We need the pressure body of a double-acting air cylinder, 600 a year. Datum: front face, bore axis.

- Piston: runs in a 50 H8 bore, 19 mm long with its bumpers, travel 75.5 mm. It stops in front on a collar whose inner face is at 15.5 mm; the rear end is yours to close. Its seal stays between 17 and 99 mm; its wear ring ends at 106.4 mm when the piston is at the rear.
- Collar: 51.9 mm flange with an O-ring centred at 7.4 mm, a 30° cone behind it, held by a DIN 472 52 × 2 ring.
- Four M6 cap screws on a 50 mm square, from either end. Bosses 10 mm across and 6 mm long enter the same places in front.
- Two R 1/4 fittings on top, needing 9.7 mm of depth.
- Magnetic switches: 4 mm round and dovetail-rail types.

Air to 1.0 MPa, proof 1.5 MPa, piston speed 500 mm/s. The plate in front is 68 mm across.

Rails, grooves and bolt holes run the full length, so an extrusion in 6063-T6 gives them free. It is sawn to 115.5 mm and bored blind, which saves a rear cover and its seal. The floor lies at 15.5 + 75.5 + 19 = 110 mm. It is 4.5 mm thick and bends by about 35 MPa at proof pressure.

The section is 64 mm square with a 7 mm ridge, which gives the ports their depth. They sit 10.5 mm from each end. Passages of 3.5 mm at 14.2 and 108.1 mm lead into the bore outside the seal's track.

The ring's groove starts 2 mm from the face, short of the standard's 4.5 mm, since the front port lies right behind it. At proof thrust that lip bears 2,945/(π × 55 × 2) = 8.5 MPa of shear. Steps that the seals pass are 30° ramps. The hone runs out in a 50.6 mm undercut at the floor; the bore is then hard anodised and polished. Counterbores 11 × 8 mm at both ends take screw heads or bosses.

The part in CadQuery (millimetres):

```python
"""Body."""

import cadquery as cq
from math import radians, tan

BORE, STROKE = 50, 75
HONED_D = BORE + 0.045  # honed to Ra 0.2; the hard anodising closes it by 0.025, to the middle of 50 H8
BODY_L, BODY_W, BODY_CHAMFER = 40.5 + STROKE, 64, 3.2
LUG_W, SIDE_SINK, PROFILE_R = 11.7, 3, 0.4
RIDGE_W, RIDGE_FOOT, RIDGE_H = 19, 20, 7
RAIL_W, RAIL_MOUTH, RAIL_ROOT = 8.4, 4.4, 5.2
SWITCH_D, SWITCH_MOUTH, SWITCH_Y, SWITCH_DEPTH = 4.2, 2.5, 13, 2.8  # round grooves for 4 mm position switches, their inside
BOLT_PITCH, BOLT_HOLE, CBORE_D, CBORE_DEPTH, CBORE_MOUTH = 50, 6.6, 11, 8, 12.2  # for M6 cap screws, ISO 4762
SEAT_D, SEAT_DEPTH = 52, 10.5  # the collar's seat
SEAL_RAMP, MOUTH_L = 30, 1  # every step that a seal passes is a ramp; the one into the bore also stops the collar
FRONT_LIP = 2
RING_GROOVE_D = 55
RING_GROOVE_W = 2.15
REAR_WALL, REAR_RECESS_D, REAR_RECESS = 4.5, 46, 1  # the closed end
RUNOUT_D, RUNOUT_L, RUNOUT_RAMP, RUNOUT_R = 50.6, 3.6, 1, 0.8  # the hone runs out in this undercut, behind the wear ring's track
PORT_D = 13.157
PORT_CORE = 11.45
PORT_INSET = 10.5
PORT_THREAD, PORT_UNDERCUT_D, PORT_UNDERCUT_END, PORT_DEPTH, PORT_MOUTH = 6.9, 13.3, 10.5, 11, 13.8
PASSAGE_D, FRONT_PASSAGE_X, REAR_PASSAGE_X = 3.5, 14.2, 108.1  # clear of all seal tracks
PORT_X = (PORT_INSET, BODY_L - PORT_INSET)
RIDGE_TOP = BODY_W / 2 + RIDGE_H
FLOOR_X = BODY_L - REAR_RECESS - REAR_WALL
RUNOUT_X = FLOOR_X - RUNOUT_L
RAMP_RUN = 1 / 2 / tan(radians(SEAL_RAMP))  # length for each mm of diameter
MOUTH_D, RING_GROOVE_END = SEAT_D + MOUTH_L / RAMP_RUN, FRONT_LIP + RING_GROOVE_W


def body_profile():
    """The extrusion's section."""
    half = BODY_W / 2
    sunk, lug = half - SIDE_SINK, half - LUG_W
    flank = [(sunk, RAIL_ROOT / 2), (half, RAIL_MOUTH / 2), (half, RAIL_W / 2), (sunk, RAIL_W / 2), (sunk, lug - SIDE_SINK), (half, lug), (half, half - BODY_CHAMFER)]
    inner, outer = SWITCH_Y - SWITCH_MOUTH / 2, SWITCH_Y + SWITCH_MOUTH / 2
    switch = [(outer, half), (outer, half - SWITCH_DEPTH), (inner, half - SWITCH_DEPTH), (inner, half)]
    right = [(b, -a) for a, b in flank] + [(a, -b) for a, b in flank[::-1]] + flank
    right += [(half - BODY_CHAMFER, half), *switch, (RIDGE_FOOT / 2, half), (RIDGE_W / 2, RIDGE_TOP)]
    outline = right + [(-a, b) for a, b in right[::-1]]
    return (
        cq.Sketch()
        .polygon(outline + outline[:1])
        .vertices()
        .fillet(PROFILE_R)
        .reset()
        .push([(-SWITCH_Y, half - SWITCH_DEPTH), (SWITCH_Y, half - SWITCH_DEPTH)])
        .circle(SWITCH_D / 2, mode="s")
        .reset()
        .rarray(BOLT_PITCH, BOLT_PITCH, 2, 2)
        .circle(BOLT_HOLE / 2, mode="s")
        .reset()
    )


BORE_LINE = [
    (MOUTH_D, 0),
    (SEAT_D, MOUTH_L),
    (SEAT_D, FRONT_LIP),
    (RING_GROOVE_D, FRONT_LIP),
    (RING_GROOVE_D, RING_GROOVE_END),
    (MOUTH_D, RING_GROOVE_END),
    (SEAT_D, RING_GROOVE_END + MOUTH_L),
    (SEAT_D, SEAT_DEPTH),
    (HONED_D, SEAT_DEPTH + (SEAT_D - HONED_D) * RAMP_RUN),
]
RUNOUT_LINE = [(HONED_D, RUNOUT_X), (RUNOUT_D, RUNOUT_X + RUNOUT_RAMP), (RUNOUT_D, FLOOR_X)]

bore = (
    cq.Workplane("XY")
    .polyline([(0, 0), *[(x, d / 2) for d, x in BORE_LINE + RUNOUT_LINE], (FLOOR_X, 0)])
    .close()
    .revolve(360, (0, 0, 0), (1, 0, 0))
    .edges(">X")
    .fillet(RUNOUT_R)
)

body = cq.Workplane("YZ").placeSketch(body_profile()).extrude(BODY_L).cut(bore)
body = body.faces(">X").workplane(origin=(0, 0, 0)).hole(REAR_RECESS_D, REAR_RECESS)
for end in (">X", "<X"):
    body = (
        body.faces(end)
        .workplane(origin=(0, 0, 0))
        .rarray(BOLT_PITCH, BOLT_PITCH, 2, 2)
        .cskHole(CBORE_D, CBORE_MOUTH, 90, CBORE_DEPTH)
    )

ports = [(x, 0) for x in PORT_X]
body = (
    body.faces(">Z")
    .workplane(origin=(0, 0, 0))
    .pushPoints(ports)
    .cskHole(PORT_D, PORT_MOUTH, 90, PORT_THREAD)
    .faces(">Z")
    .workplane(origin=(0, 0, 0))
    .pushPoints(ports)
    .hole(PORT_CORE, PORT_DEPTH)
    .faces(">Z")
    .workplane(offset=-PORT_THREAD, origin=(0, 0, 0))
    .pushPoints(ports)
    .circle(PORT_UNDERCUT_D / 2)
    .cutBlind(PORT_THREAD - PORT_UNDERCUT_END)
    .faces(">Z")
    .workplane(offset=-PORT_DEPTH, origin=(0, 0, 0))
    .pushPoints([(FRONT_PASSAGE_X, 0), (REAR_PASSAGE_X, 0)])
    .circle(PASSAGE_D / 2)
    .cutBlind(-RIDGE_H)
)

result = body
```
